This fitting ends the moving part of a drone's folding arm. It must close against a fixed flange without play and swing 135° sideways.

- Datum: x along the arm, outward, zero at the parting face; y sideways; z up.
- Arm: carbon tube 25 × 23 mm, starting at x = 6, with a notch underneath for a 2 mm peg at x = 9.
- Hinge: 4 mm vertical pin at x = 0, y = −19.5, through a fixed knuckle 16 mm high, with a 0.8 mm washer above and below.
- Latch link: eye 10 mm high, 4.3 mm radius, on a 4 mm vertical pin at x = 4.5, y = 20.4. It pulls inboard with 550 N.
- The fixed flange is flat, 29 mm across.
- Motor leads pass through a lining 20.9 mm across.
- Rotor thrust: 50 N upward at x = 264.
- 400 a year, used outdoors.

Thrust bends the joint with 50 × 0.264 = 13.2 N m, and the latch must hold it shut. If the whole faces met, the latch could press its own side and leave the pin loose. So I relieve the face 0.3 mm on the latch's half. The faces then meet from the middle to the pin, with 550 × 39.9/19.5 = 1,125 N. That bears about 13 mm from the axis and holds to 14.6 N m.

The pin carries the other 575 N. Two ears, 3.9 mm thick, share it at 288/(4 × 3.9) = 18 MPa. They leave 17.6 mm for knuckle and washers, and their inboard corners are rounded for the swing. A fork with a 10.4 mm gap holds the link's eye.

The piece is milled from aluminium 6061-T6. Its split 29 mm barrel grips the tube over 42 mm with two M3 bolts, and a pressed peg sets the tube's roll.

CAD program (FreeCAD, mm):

```python
"""Outer socket."""

import math
import FreeCAD as App
import Part
from FreeCAD import Vector

TUBE_SEAT = 25.1
PEG = 2
PEG_L = 4
PEG_FROM_END = 3
PRESS = 0.02  # the hole that grips a dowel is reamed this much under
BARREL = 29  # outside of every fitting that takes a tube
CLEAR = {2.5: 2.7, 3: 3.2}
SPOT = 6.35
NUT_SPOT = 8.5
PIN_HOLE = 4.03
LUG_HALF, LUG_REACH, LUG_SCREW = 4.5, 21, 17.5  # clamp lug beside a slit
SLIT, SAW_D, SAW_OFFSET = 1, 32, 27.5
BLEND_LONG = 6.5
BLEND_SMALL = 1.7
OUTER_L = 48
FLANGE = 9
SHOULDER = 6
WIRE_BORE = 21
WIRE_LEAD_IN = 0.8
PIN_Y = -19.5
KNUCKLE_R = 4.5
KNUCKLE_ROUND = 4
KNUCKLE_HALF = 8
THRUST_WASHER = 0.8
EAR_TOP = 12.7
FACE_RELIEF = 0.3  # the flanges meet only on the pin's half, so that the latch draws the pin tight too
OUTER_SCREWS = (20, 40)
OUTER_SLIT_END = 17
FORK_HALF = 5.2
FORK_TOP = 10
ANCHOR, FORK_REACH = (FLANGE / 2, 20.4), 24.5
UP = Vector(0, 0, 1)
DOWN = Vector(0, 0, -1)


def drill(points, d, depth, way=DOWN):
    """Holes that run the given way from each point."""
    return [Part.makeCylinder(d / 2, depth, point, way) for point in points]


def blend_arc(x, reach, level, blend):
    """Three points of the blend from the barrel to a rib's flat at z = level; the sign of blend tells its side."""
    radius = abs(blend)
    z = level + blend
    y = math.copysign(math.sqrt((BARREL / 2 + radius) ** 2 - z ** 2), reach)
    center = Vector(x, y, z)
    scale = BARREL / 2 / (BARREL / 2 + radius)
    on_barrel = Vector(x, y * scale, z * scale)
    on_rib = Vector(x, y, level)
    middle = (on_barrel - center) + (on_rib - center)
    middle.normalize()
    return [on_barrel, center + middle * radius, on_rib]


def barrel_section(x, ribs):
    """A fitting's barrel with ribs (reach, low z, its blend, high z, its blend) along y, listed anticlockwise."""
    blends = []
    for reach, low, low_blend, high, high_blend in ribs:
        start = blend_arc(x, reach, low, -low_blend)
        end = blend_arc(x, reach, high, high_blend)
        if reach < 0:
            start, end = end, start
        blends.append((reach, start, end))

    edges = []
    for i, (reach, start, end) in enumerate(blends):
        outline = [start[2], Vector(x, reach, start[2].z), Vector(x, reach, end[2].z), end[2]]
        edges.append(Part.Arc(start[0], start[1], start[2]).toShape())
        edges += [Part.LineSegment(a, b).toShape() for a, b in zip(outline, outline[1:])]
        edges.append(Part.Arc(end[2], end[1], end[0]).toShape())

        # along the barrel to the next rib
        leave, arrive = end[0], blends[(i + 1) % len(blends)][1][0]
        a, b = math.atan2(leave.z, leave.y), math.atan2(arrive.z, arrive.y)
        if b < a:
            b += 2 * math.pi
        middle = Vector(x, BARREL / 2 * math.cos((a + b) / 2), BARREL / 2 * math.sin((a + b) / 2))
        edges.append(Part.Arc(leave, middle, arrive).toShape())
    return Part.Face(Part.Wire(edges))


def clamp_bolt_holes(points):
    """Each point is a head's seat on a clamp lug: spot faces for the head and for the nut, and clearance between them."""
    holes = drill(points, SPOT, BARREL / 2, UP)
    holes += drill(points, CLEAR[3], 2 * LUG_HALF)
    holes += drill([point - Vector(0, 0, 2 * LUG_HALF) for point in points], NUT_SPOT, BARREL / 2)
    return holes


EAR_FROM = KNUCKLE_HALF + THRUST_WASHER
KNUCKLE_REACH = PIN_Y - KNUCKLE_R
OUTER_PEG = Vector(SHOULDER + PEG_FROM_END, 0, -BARREL / 2)


def socket_bores(mouth, slit_end, screws):
    """Seat for 25 mm tube, way for the leads, slit and clamp screws; mouth is the x of the open end."""
    inward = Vector(-1, 0, 0)
    at = Vector(mouth, 0, 0)
    bores = drill([at], TUBE_SEAT, mouth - SHOULDER, inward)
    bores += drill([at], WIRE_BORE, mouth, inward)
    bores.append(Part.makeCone(TUBE_SEAT / 2 + 0.4, TUBE_SEAT / 2, 0.4, at, inward))
    # lead-in for the lining
    bores.append(Part.makeCone(WIRE_BORE / 2 + WIRE_LEAD_IN, WIRE_BORE / 2, WIRE_LEAD_IN, Vector(0, 0, 0), Vector(1, 0, 0)))

    z = -SLIT / 2
    near, far = -SAW_OFFSET + SAW_D / 2, -SAW_OFFSET - SAW_D / 2
    saw = Part.Arc(Vector(slit_end, near, z), Vector(slit_end - SAW_D / 2, -SAW_OFFSET, z), Vector(slit_end, far, z))
    sides = Part.makePolygon([
        Vector(slit_end, far, z),
        Vector(mouth, far, z),
        Vector(mouth, near, z),
        Vector(slit_end, near, z),
    ])
    slit = Part.Face(Part.Wire([saw.toShape()] + sides.Edges))
    bores.append(slit.extrude(Vector(0, 0, SLIT)))
    return bores + clamp_bolt_holes([Vector(x, -LUG_SCREW, LUG_HALF) for x in screws])


def make_ear(z):
    """A knuckle's ear that stands on the given z."""
    height = EAR_TOP - EAR_FROM
    ear = Part.makeBox(2 * KNUCKLE_R, 2 * KNUCKLE_R, height, Vector(-KNUCKLE_R, KNUCKLE_REACH, z))
    for y, radius in ((KNUCKLE_REACH, KNUCKLE_ROUND), (PIN_Y + KNUCKLE_R, 1)):
        middle = Vector(-KNUCKLE_R, y, z + height / 2)
        ear = ear.makeFillet(radius, [e for e in ear.Edges if e.CenterOfMass.distanceToPoint(middle) < 1e-4])
    return ear


def make_outer_socket():
    barrel = barrel_section(FLANGE, [(-LUG_REACH, -LUG_HALF, BLEND_LONG, LUG_HALF, BLEND_LONG)])
    barrel = barrel.extrude(Vector(OUTER_L - FLANGE, 0, 0))
    flange = barrel_section(0, [
        (FORK_REACH, -FORK_TOP, BLEND_LONG, -FORK_HALF, BLEND_SMALL),
        (FORK_REACH, FORK_HALF, BLEND_SMALL, FORK_TOP, BLEND_LONG),
        (KNUCKLE_REACH, EAR_FROM, BLEND_SMALL, EAR_TOP, BLEND_LONG),
        (KNUCKLE_REACH, -EAR_TOP, BLEND_LONG, -EAR_FROM, BLEND_SMALL),
    ])
    flange = flange.extrude(Vector(FLANGE, 0, 0))
    socket = barrel.fuse(flange).removeSplitter()
    for z in (EAR_FROM, -EAR_TOP):
        socket = socket.fuse(make_ear(z)).removeSplitter()

    cuts = drill([Vector(0, PIN_Y, EAR_TOP)], PIN_HOLE, BARREL)
    cuts += drill([Vector(*ANCHOR, FORK_TOP)], PIN_HOLE, BARREL)
    cuts += socket_bores(OUTER_L, OUTER_SLIT_END, OUTER_SCREWS)
    cuts += drill([OUTER_PEG], PEG - PRESS, PEG_L, UP)
    cuts.append(Part.makeBox(FACE_RELIEF, BARREL, 2 * BARREL, Vector(0, 0, -BARREL)))
    for tool in cuts:
        socket = socket.cut(tool)
    return socket.removeSplitter()


result = make_outer_socket()
Part.show(result)
```
